- Carries a belt pulley between two bearings and takes its torque from a motor coupling.
- All positions are along the axis from the pulley's middle.
- Pulley: 24 long, bore 14 H7, keyway for a 5 x 5 x 20 parallel key.
- Bearings: two 6001 (12 x 28 x 8), inner faces at 20 on either side. Loose spacers fill the room between pulley and bearings.
- Coupling: clamp hub, bore 12, from 43 to 54 on the motor's side. The motor's own shaft ends at 58.5.
- On the other side there is room to 32.
- Load: up to 624 N across the axis at the pulley, and 3.82 N m, reversing.
- Dry and enclosed; 200 a year.

Torque reverses at every move and the belt pulls sideways all the time, so I take C45 and check the keyed section.

Each bearing carries 312 N at 24 mm from the middle: 7.5 N m. The 14 mm seat, less a keyway 5 wide and 3 deep, has a section modulus of about 205 mm³, so bending is 37 MPa. Torsion in the 12 mm part is 3,820 / 339 = 11 MPa. Both are low for C45.

The 14 mm seat is 40 mm long and ends in 1 mm shoulders, which locate both bearings without rings or nuts. On the motor's side the 12 mm journal runs on to 54, flush with the end of the hub and 4.5 mm short of the motor's shaft. The other end stops 1 mm past its bearing.

The shaft is turned from both ends and the keyway milled. Journals and pulley seat are then ground in one holding, so that they run true to each other.

CAD program (CadQuery, mm):

```python
"""Drive shaft."""

import cadquery as cq

LEAD_IN = 0.3
DRIVE_BEARING = (12, 28, 8)
SEAT_D, SHOULDER_Y, SHAFT_END, SHAFT_TAIL = 14, 20, 54, 29
KEY_W = 5
KEY_L = 20
KEY_DEPTH = 3


def shaft_profile(stock=0):
    """From the tail to the coupling's end; stock is what journals and pulley seat keep for grinding, the journals to k5. At 0 the shaft is finished."""
    journal, seat, end = DRIVE_BEARING[0] / 2 + 0.003 + stock, SEAT_D / 2 - 0.01 + stock, 0.5 + stock
    return [(journal - end, -SHAFT_TAIL), (journal, end - SHAFT_TAIL), (journal, -SHOULDER_Y), (seat - LEAD_IN - stock, -SHOULDER_Y), (seat, LEAD_IN + stock - SHOULDER_Y),
            (seat, SHOULDER_Y - LEAD_IN - stock), (seat - LEAD_IN - stock, SHOULDER_Y), (journal, SHOULDER_Y), (journal, SHAFT_END - end), (journal - end, SHAFT_END)]


shaft = (
    cq.Workplane("XZ")
    .polyline([(0, -SHAFT_TAIL), *shaft_profile(), (0, SHAFT_END)])
    .close()
    .revolve(360, (0, 0, 0), (0, 1, 0))
)
keyway = (
    cq.Workplane("YZ")
    .workplane(offset=SEAT_D / 2 - KEY_DEPTH)
    .slot2D(KEY_L, KEY_W, 90)
    .extrude(KEY_DEPTH)
)

result = shaft.cut(keyway)
```
